Four M16 bolts hold a robot's foot to a welding table, and each needs something to pull against from below. That makes 1200 pieces a year.

Each bolt hangs down through an insulating bush in a 28 mm bore of the table. The bush has a 22 mm bore, 27 mm long, and a lower flange 40 mm across. Take the flange's lower face as datum: the bolt's end stands only 6 mm below it, and the thread runs 45 mm up from it. The piece must touch the bush alone, never the table, and should keep the bolt in the middle of the bore.

A side plate stands 25 mm from the bolt's axis. A hard stop of the robot pulls a bolt with up to 3.9 kN on top of its tightening. The fitter holds the piece from under the table with an ordinary spanner, while the bolt is turned from above by its hexagon socket.

A standard M16 nut fails here twice. It is 24 mm across flats, so it would bear on a ring only 1 mm wide round the 22 mm bore, and it would catch only 6 mm of thread.

So the nut gets a spigot that climbs into the bush. It is 21.8 mm across, which centres the bolt with 0.1 mm of play all round, and 20 mm long. The bolt now engages over 20 + 6 = 26 mm.

The head is 40 mm across, like the bush's flange, and 10 mm thick. It bears on about 830 mm², of which the table backs about 590 mm², outside its 28 mm bore. So a hard stop adds only 3900 / 590 = 7 MPa to the pressure on the bush. Its edge stays 5 mm from the side plate. Two flats 36 mm apart take the spanner. It comes in square to the side plate, since the 25 - 18 = 7 mm between a flat and the plate are too narrow for a jaw; there it holds the nut but can't turn it round.

The shape is round apart from the flats, so it is turned and tapped from C45 bar, and the flats are milled.

The part in build123d (millimetres):

```python
"""Table nut."""

from collections import namedtuple
from build123d import *

NUT_D, NUT_FLATS, NUT_HEAD, NUT_SPIGOT, NUT_SPIGOT_D = 40, 36, 10, 20, 22
Arc = namedtuple("Arc", "r z radius")  # a point of an outline that is reached by an arc


def profile(*corners):
    """A closed outline; a corner with a third number is chamfered by it."""
    points = []
    for before, here, after in zip(corners[-1:] + corners, corners, corners[1:] + corners[:1]):
        if len(here) == 2 or isinstance(here, Arc):
            points.append(here)
            continue
        for other in (before, after):
            end = Vector(*here[:2]) + (Vector(*other[:2]) - Vector(*here[:2])).normalized() * here[2]
            points.append((end.X, end.Y))
    return points


def section(points, plane=Plane.XZ):
    """The sketch inside an outline."""
    with BuildSketch(plane) as sketch:
        with BuildLine():
            for a, b in zip(points, points[1:] + points[:1]):
                RadiusArc(a[:2], b[:2], b.radius) if isinstance(b, Arc) else Line(a[:2], b[:2])
        make_face()
    return sketch.sketch


def table_nut_profile():
    """An M16 nut whose spigot centres in an insulating bush."""
    spigot = NUT_SPIGOT_D / 2 - 0.1
    return profile((8, -NUT_HEAD), (NUT_D / 2, -NUT_HEAD, 1), (NUT_D / 2, 0), (spigot, 0), (spigot, NUT_SPIGOT, 1), (8, NUT_SPIGOT))


with BuildPart() as nut:
    revolve(section(table_nut_profile()), Axis.Z)
    Box(2 * NUT_D, NUT_FLATS, 4 * NUT_SPIGOT, mode=Mode.INTERSECT)

result = nut.part
```
